A 7.5 mm bundle of camera wires runs through this part, which also ties a gimbal motor's rotor to its bearings against a 98 N pull. Heights run from the motor's lower mounting face, which it may not pass: two bearings of 10 mm bore stand at 4.2 to 8.2 and 9.5 to 13.5 mm, a nut sits at 0.8 to 4.2 mm, run up against the lower bearing's inner ring, with its M10 × 0.5 thread at 0.8 to 2.7 mm, and the rotor's end plate has a 10 mm bore from 13.5 to 16.7 mm, then a 13 mm counterbore up to its flat face at 17.8 mm. The inner rings must slide on at assembly yet have hardly any play, and 10,000 are needed a year.

Between a 7.5 mm bundle and a 10 mm bearing there is little room for metal. I bore the part to 8.6 mm, which leaves a 0.7 mm wall and about 0.4 mm under the thread. That is enough: 98 N over 11.1 mm² at the thread root is 9 MPa.

It is turned from 420 stainless, which resists rust without a coat and can be hardened, so the sliding rings don't score it. Journal and press seat are ground in one holding. The journal is 9.99 mm, 0.01 mm under the rings; the seat is 10.03 mm, a press fit in the end plate. A shallow groove under the head lets the wheel run out.

The head, 12.8 × 1 mm, carries the pull on its underside and ends 0.1 mm below the face. The other end stops 0.4 mm inside the mounting face. The thread is 3.2 mm long and ends short of the lower bearing. A 0.4 mm radius at the upper mouth protects the wires.

The part in CadQuery (millimetres):

```python
"""Hollow shaft. Headed tube with press seat, journal and the nut's thread; origin in its lower end."""

import cadquery as cq

MOTOR_H = 17.8
EDGE_BREAK = 0.1
LEAD_IN = 0.3
BEARING_BORE = 10
BEARING_W = 4
BEARING_CORNER = 0.2
UPPER_BEARING_Z = 9.5
TUBE_TOP = UPPER_BEARING_Z + BEARING_W
RELIEF_W, RELIEF_DEPTH = 0.5, 0.1  # the groove under the head
SHAFT_BORE = 8.6
MOUTH_R = 0.4
HEAD_D = 12.8
HEAD_T = 1
HEAD_SINK = 0.1  # below the cap's face
SHAFT_Z = 0.4  # clear of the arm that the base is bolted to
BORE_CHAMFER = 0.15  # at the lower end
JOURNAL_D = BEARING_BORE - 0.01  # slides in the inner rings
SEAT_D = BEARING_BORE + 0.03  # pressed into the cap
SHAFT_L = MOTOR_H - HEAD_SINK - SHAFT_Z
JOURNAL_L = TUBE_TOP + BEARING_CORNER - SHAFT_Z

bore, journal, seat, head = SHAFT_BORE / 2, JOURNAL_D / 2, SEAT_D / 2, HEAD_D / 2
neck = SHAFT_L - HEAD_T
shaft = (
    cq.Workplane("XZ")
    .moveTo(bore + BORE_CHAMFER, 0)
    .lineTo(journal - LEAD_IN, 0)
    .lineTo(journal, LEAD_IN)
    .lineTo(journal, JOURNAL_L)
    .lineTo(seat, JOURNAL_L)
    .lineTo(seat, neck - RELIEF_W)
    .lineTo(seat - RELIEF_DEPTH, neck - RELIEF_W)
    .lineTo(seat - RELIEF_DEPTH, neck)
    .lineTo(head - LEAD_IN, neck)
    .lineTo(head, neck + LEAD_IN)
    .lineTo(head, SHAFT_L - EDGE_BREAK)
    .lineTo(head - EDGE_BREAK, SHAFT_L)
    .lineTo(bore + MOUTH_R, SHAFT_L)
    .tangentArcPoint((bore, SHAFT_L - MOUTH_R), relative=False)
    .lineTo(bore, BORE_CHAMFER)
    .close()
    .revolve(360, (0, 0), (0, 1))
)

result = shaft
```
